Two pinion shafts stand side by side in a robot's wrist housing, and one part must hold the outer rings of both their bearings. The datum is the midpoint between the shafts, which are 47.2 mm apart along y. Each ring is 40 mm outside and 36 mm inside at its face, 8 mm below the housing's face. The inner ring's rib, 30 mm across, stands 2.3 mm higher than that. The pocket for this part is 48 × 105 mm with 12 mm corners, and its floor is 8.6 mm deep. M5 threads lie at (±13, 0) and (±13, ±45). Gears of 44 mm turn on both shafts, 6 mm above the housing's face. Their case is sealed on that face, and its rim reaches up to 1.9 mm over the pocket. One shaft can thrust outward with 5.1 kN and the other with 3.1 kN, also at the same time. Oil splash; 500 a year.

A single plate across both bores shares its two middle screws. It is 47 × 104 mm and 7.9 mm thick, so it ends 0.1 mm below the housing's face, and the 5 mm screw heads pass 1.1 mm under the gears.

The pocket's floor is 0.6 mm lower than the rings, so the plate presses on them and never on the housing.

Two 36 mm holes leave a 2 mm band on each ring and clear the turning ribs. Less the ring's edge chamfer, that band has about 200 mm², or 25 MPa at 5.1 kN. Four screws surround each shaft. The shared middle pair takes most, about 5.1 / 4 + 3.1 / 4 = 2.1 kN apiece, which a tightened M5 holds. Beside the holes only 5.5 mm of width remains, which is why I use C45 and nearly the full 8 mm.

The outline and the large holes are laser-cut, and the screw holes drilled in a jig. Tumbling removes burrs that could get into the bearings. Rolled 8 mm plate can be some 0.3 mm too thick; it would then hold the gear case off its joint, and oil would leak. So the plate is ground to 7.9 mm at most before it is tumbled.

CAD program (CadQuery, mm):

```python
"""Bearing retainer. The midpoint between the shafts lies at (116, -4.5), and the line through them is turned 4.9 degrees from y toward +x; z = 0 is the face on the rings."""

import cadquery as cq

CLEARANCE = {3: 3.4, 4: 4.5, 5: 5.5, 6: 6.6, 8: 9, 10: 11, 12: 13.5, 16: 18}
PINIONS = J5_PINION, J6_PINION = (114, -28), (118, 19)
RETAINER_T = 7.9  # ground, at most; the gear case's joint lies 8 above the rings
RETAINER = (47, 104, 12)
CUP_SHOULDER = 36
RETAINER_AT = cq.Plane(
    origin=((J5_PINION[0] + J6_PINION[0]) / 2, (J5_PINION[1] + J6_PINION[1]) / 2, 0),
    xDir=(J6_PINION[1] - J5_PINION[1], J5_PINION[0] - J6_PINION[0], 0),
    normal=(0, 0, 1),
)
RETAINER_BOLTS = [(x, y) for x in (-13, 13) for y in (-45, 0, 45)]

width, height, corner = RETAINER
plate = (
    cq.Workplane(RETAINER_AT)
    .rect(width, height)
    .extrude(RETAINER_T)
    .edges("|Z")
    .fillet(corner)
)
shoulders = (
    cq.Workplane("XY")
    .pushPoints(PINIONS)
    .circle(CUP_SHOULDER / 2)
    .extrude(RETAINER_T)
)
bolt_holes = (
    cq.Workplane(RETAINER_AT)
    .pushPoints(RETAINER_BOLTS)
    .circle(CLEARANCE[5] / 2)
    .extrude(RETAINER_T)
)

result = plate.cut(shoulders).cut(bolt_holes)
```
